- Someone leans on a robot's push bar; this piece takes one of its two posts and passes the load to the frame.
- Datum: the axis of the M10 bolt that holds the post, which runs horizontally fore and aft.
- Post: a flat, upright end about 32 mm across, centred on the bolt, bearing on the rear face.
- Frame plate: horizontal, 5 mm thick, its top 11 mm below the bolt. Its straight edge meets the front face.
- Stiffening rib: upright, 5 mm thick, its middle 28 mm inboard of the bolt. It meets the front face from the frame plate's top to 15 mm above the bolt.
- Load: 350 N down, 130 mm behind the rear face; 700 N if one side takes it all.
- 600 a year, left and right alike. Indoors, damp.

At 130 mm, 350 N makes 45.5 N·m, which has to cross the line where the seat stands on the frame plate. There the seat is 51 mm wide. In 8 mm plate the section is 51 × 8²/6 = 544 mm³ and the stress 84 MPa, or 167 MPa if one side takes all 700 N. Both ignore the rib's help. In 5 mm plate the second case would reach 428 MPa, more than S355 yields at.

The outline is 51 × 38 mm. It reaches 17 mm outboard of the bolt, just past the post's edge, and 34 mm inboard, to take in the rib. It runs 4 mm below the frame plate, which leaves a ledge for a weld on the underside as well.

It is a flat laser-cut blank with an 11 mm hole, tumbled to take off the edges and then welded in place. Turned over, the same blank serves the other side. Three corners are rounded 4 mm and the upper outboard one 16 mm.

CAD program (build123d, mm):

```python
"""Handle seat, drawn lying flat. The bolt's axis is z, with z = 0 at half the thickness; x points outboard and y points up."""

from build123d import *

POST_X = 186
CLEAR = {3: 3.4, 4: 4.5, 5: 5.5, 6: 6.6, 8: 9, 10: 11}  # clearance holes
UP = (Align.CENTER, Align.CENTER, Align.MIN)


def region(*corners):
    """A flat face through corners (u, v) or (u, v, radius)."""
    with BuildSketch() as s:
        Polygon(*(c[:2] for c in corners), align=None)
        for c in corners:
            if len(c) > 2 and c[2]:
                fillet(s.vertices().sort_by_distance(c[:2])[0], c[2])
    face = s.sketch.face()
    return face if face.normal_at().Z > 0 else -face


HERE = [Location()]


def rod(d, z0, z1, at=HERE, mode=Mode.ADD):
    with Locations(*(a * Pos(Z=z0) for a in at)):
        Cylinder(d / 2, z1 - z0, align=UP, mode=mode)


def bore(d, z0, z1, at=HERE):
    rod(d, z0, z1, at, Mode.SUBTRACT)


def both(half):
    return -half, half


def slab(plane, thickness, *corners, mode=Mode.ADD):
    """An outline of corners (u, v) or (u, v, radius), extruded from a plane."""
    extrude(plane * region(*corners), thickness, plane.z_dir, mode=mode)


SEAT_T = 8
SEAT_XS = (152, 203)
SEAT_ZS = (919, 957)
HANDLE_BOLT_Z = 939

(x0, x1), (z0, z1) = (x - POST_X for x in SEAT_XS), (z - HANDLE_BOLT_Z for z in SEAT_ZS)
with BuildPart() as p:
    slab(Plane.XY.offset(-SEAT_T / 2), SEAT_T, (x0, z0, 4), (x1, z0, 4), (x1, z1, 16), (x0, z1, 4))
    bore(CLEAR[10], *both(SEAT_T / 2))

result = p.part
```
